- Front of an autoclave door, pulled open with up to 50 N. 600 a year.
- Datum: x from the machine's middle, y forward from its front plate, z from the bench.
- Space: x -360 to 220, z 40 to 540, y from 48; a grip may reach lower.
- The front bows from y 90 at top and bottom to 104 at mid-height. A band 4 mm higher crosses it, about 284 mm high at the left and 234 at the right.
- Door liner: M4 points at y 76, x -280 and 180, z 59 and 521. Its sheet spans x -312 to 212 and z 45 to 535; its lower edge lies at y 74 to 76.
- At z 164 and 416: pairs of beams, 46 mm high, start at x -355 and reach y 90; hinge lugs 20 mm thick at the left reach y 95, and the door swings 100° about their axis at x -340, y 72; lock hooks at the right reach x 217 and y 91.
- Two 1 mm inlays are bonded above and below the band, between circles of radius 200 (x -77) and 192 (x -82).
- Warm surroundings.

A bowed face with a raised band, bosses and a grip would need several joined pieces in sheet metal. Moulded, it is one. PC-ABS V0 suits a warm place; the temperature it reaches must be tested.

- **Wall:** 3.5 mm, and the hollow follows bow and band, so it cools fairly evenly. Under the inlay seats 2.5 mm is left, and the band's flanks are 2.9 mm. It clears the beams by about 5 mm in front, but by only 1 mm at their left ends. The outer edges are near 5 mm thick and may sink slightly.
- **Release:** the back is open and the sides have 1° of draft. Every notch runs in from the back, so the mould needs no slides.
- **Notches:** those at the right go to y 94, 3 mm past the hooks. At the left the lugs' tips pass y 94 but stay in the hollow. As the door swings, they clear the front wall by 3 mm, but the notches' edges in the side wall by only 1.5 mm: the lugs' corners lie 25.5 mm from the axis, those edges 27 mm.
- **Grip:** the lower edge swells down by 6 mm near the lock side, far from the hinge. The bottom wall is open behind it, so fingers get 38 mm deep below the liner. Behind the lip they reach up only about 10 mm, to the liner's edge; the gap in front of that edge is 10 mm, too narrow for most fingers. Try this hold at 50 N before the mould is made.
- **Bosses:** four, 10 mm across and cored 5.6 mm at the mouth for heat-set M4 inserts. The usual insert wants about that; a 5 mm core would be 0.6 mm too tight. The wall round the core is 2.2 mm. Buy an insert made for this hole.
- **Inlay seats:** 1 mm deep.

The model, in FreeCAD:

```python
"""Door cover. Y runs backward here: the brief's y 90 is -90."""

import FreeCAD as App
import Part
from FreeCAD import Vector
from math import radians, sin, sqrt, tan

HALF = 360
BOTTOM = 40
TOP = 540
MID = (BOTTOM + TOP) / 2
FRONT, BOW, BAND, DRAFT, EDGE, CORNER = -90, 14, 4, 1, 2, 4
DOOR_WALL = 3.5
HOLLOW_CORNER = 2.5
BOW_R = ((TOP - MID) ** 2 + BOW ** 2) / (2 * BOW)
BOW_Y = FRONT - BOW + BOW_R
BAND_EDGE = [(-HALF - 10, 142), (0, 133.5), (HALF + 10, 101)]
DOOR_X = (-HALF, 220)
DOOR_BACK = -48
INLAY_OUT, INLAY_IN, INLAY_T = (-77, 200), (-82, 192), 1
GRIP_X, GRIP_DROP = (98, 214), 6
NOTCH_Y, NOTCH_H = -94, 54
LINER_FRONT = -76
LUG_T = 20
LEVELS = (MID - 126, MID + 126)
X = Vector(1, 0, 0)
Y = Vector(0, 1, 0)

DOOR_BOSSES = [Vector(x, LINER_FRONT, MID + dz) for x in (-280, 180) for dz in (-231, 231)]


def outline(x, z, w, h, r, y):
    """A rectangle across Y, with its corners rounded by r."""
    corners = [Vector(x + a * w / 2, y, z + b * h / 2) for a, b in ((-1, -1), (1, -1), (1, 1), (-1, 1))]
    if not r:
        return Part.makePolygon(corners + corners[:1])
    arcs = []
    for i, at in enumerate(corners):
        u = (corners[i - 1] - at).normalize() * r
        v = (corners[(i + 1) % 4] - at).normalize() * r
        arcs.append(Part.Arc(at + u, at + (u + v) * (1 - sqrt(0.5)), at + v))
    edges = []
    for i, arc in enumerate(arcs):
        edges += [arc.toShape(), Part.makeLine(arc.EndPoint, arcs[(i + 1) % 4].StartPoint)]
    return Part.Wire(edges)


def block(xs, ys, zs):
    return Part.makeBox(xs[1] - xs[0], ys[1] - ys[0], zs[1] - zs[0], Vector(xs[0], ys[0], zs[0]))


def bowed(inset):
    """All that lies behind the bowed front."""
    rod = Part.makeCylinder(BOW_R - inset, 2 * HALF + 20, Vector(-HALF - 10, BOW_Y, MID), X)
    return rod.common(block((-HALF - 10, HALF + 10), (FRONT - 30, 0), (BOTTOM - 20, TOP + 20)))


def band_outline(y, grow):
    top, bottom = [[Vector(x, y, MID + side * (h + grow)) for x, h in BAND_EDGE] for side in (1, -1)]
    return Part.Wire([
        Part.Arc(*top).toShape(),
        Part.makeLine(top[2], bottom[2]),
        Part.Arc(*bottom[::-1]).toShape(),
        Part.makeLine(bottom[0], top[0]),
    ])


def face_body(inset):
    """The bowed front with its raised band, both carried past the door's sides."""
    band = Part.makeLoft([band_outline(FRONT - 20, -7 - inset), band_outline(FRONT, 7 - inset)], True, True)
    return band.common(bowed(inset - BAND)).fuse(bowed(inset))


def drafted(x, z, w, h, r, ys, draft=DRAFT):
    """A prism that narrows from ys[0] to ys[1]."""
    less = 2 * abs(ys[1] - ys[0]) * tan(radians(draft))
    return Part.makeLoft([outline(x, z, w - d, h - d, r, y) for y, d in zip(ys, (0, less))], True, True)


def is_side(face):
    """Whether a face is one of the four flat, drafted sides."""
    u0, u1, v0, v1 = face.ParameterRange
    normal = face.normalAt((u0 + u1) / 2, (v0 + v1) / 2)
    return abs(abs(normal.y) - sin(radians(DRAFT))) < 0.002


def cover_body(xs, back, inset):
    """A cover's outside or, one wall further in, its hollow, whose front edges are rounded with half that wall."""
    corner, edge = (HOLLOW_CORNER, inset / 2) if inset else (CORNER, EDGE)
    body = drafted(sum(xs) / 2, MID, xs[1] - xs[0] - 2 * inset, TOP - BOTTOM - 2 * inset, corner, (back, FRONT - 25))
    body = body.common(face_body(inset))
    front = [e for f in body.Faces if is_side(f) for e in f.Edges
             if all(v.Y < FRONT + inset + 1 for v in e.Vertexes)]
    return body.makeFillet(edge, front)


def bosses(places, d, hole):
    """Bosses that run forward from their places, through the cover's wall."""
    return [
        Part.makeCone(d / 2, (d + 1) / 2, 45, p, -Y).cut(Part.makeCone(hole / 2, (hole - 0.8) / 2, 45, p, -Y))
        for p in places
    ]


def inlay_outline(grow):
    outer, inner = [
        Part.Face(Part.Wire(Part.makeCircle(r + more, Vector(x, MID, 0))))
        for (x, r), more in ((INLAY_OUT, grow), (INLAY_IN, -grow))
    ]
    ring = outer.cut(inner).rotated(Vector(0, 0, 0), X, 90).translated(Vector(0, FRONT - 30, 0))
    return ring.cut(Part.Face(band_outline(FRONT - 30, 1 - grow)))


def inlay(grow, above):
    """The inlays above and below the band."""
    strips = Part.makeCompound([f.extrude(Y * 40) for f in inlay_outline(grow).Faces])
    return strips.common(bowed(-above)).cut(bowed(INLAY_T))


def grip_body():
    """The swell of the grip lip, carried through to the back of the door."""
    half = (GRIP_X[1] - GRIP_X[0]) / 2
    r = (half ** 2 + GRIP_DROP ** 2) / (2 * GRIP_DROP)
    swell = Part.makeCone(r - 60 * tan(radians(DRAFT)), r, 60,
                          Vector(GRIP_X[0] + half, DOOR_BACK - 60, BOTTOM - GRIP_DROP + r), Y)
    swell = swell.common(block(GRIP_X, (FRONT - 20, DOOR_BACK), (BOTTOM - 10, BOTTOM + DOOR_WALL)))
    return swell.common(bowed(0))


def door_form():
    form = cover_body(DOOR_X, DOOR_BACK, 0).fuse(grip_body()).removeSplitter()
    return form.cut(inlay(0.2, 0.5))


def door_notches():
    """Room for the hooks, the hinge lugs and the fingers."""
    notches = []
    for z in LEVELS:
        notches.append(drafted(DOOR_X[1], z, 60, NOTCH_H + 3, 0, (DOOR_BACK, NOTCH_Y), draft=3))
        notches.append(drafted(DOOR_X[0], z, 60, LUG_T + 12, 0, (DOOR_BACK, NOTCH_Y), draft=3))
    notches.append(drafted(sum(GRIP_X) / 2 - 4, BOTTOM - 14, GRIP_X[1] - GRIP_X[0] + 2, 44, 0,
                           (DOOR_BACK, FRONT + DOOR_WALL), draft=3))
    return notches


# the bosses are left standing in the hollow, cored for heat-set M4 inserts
inside = cover_body(DOOR_X, DOOR_BACK, DOOR_WALL).cut(bosses(DOOR_BOSSES, 10, 5.6))

result = door_form().cut(inside).cut(door_notches())
Part.show(result)
```
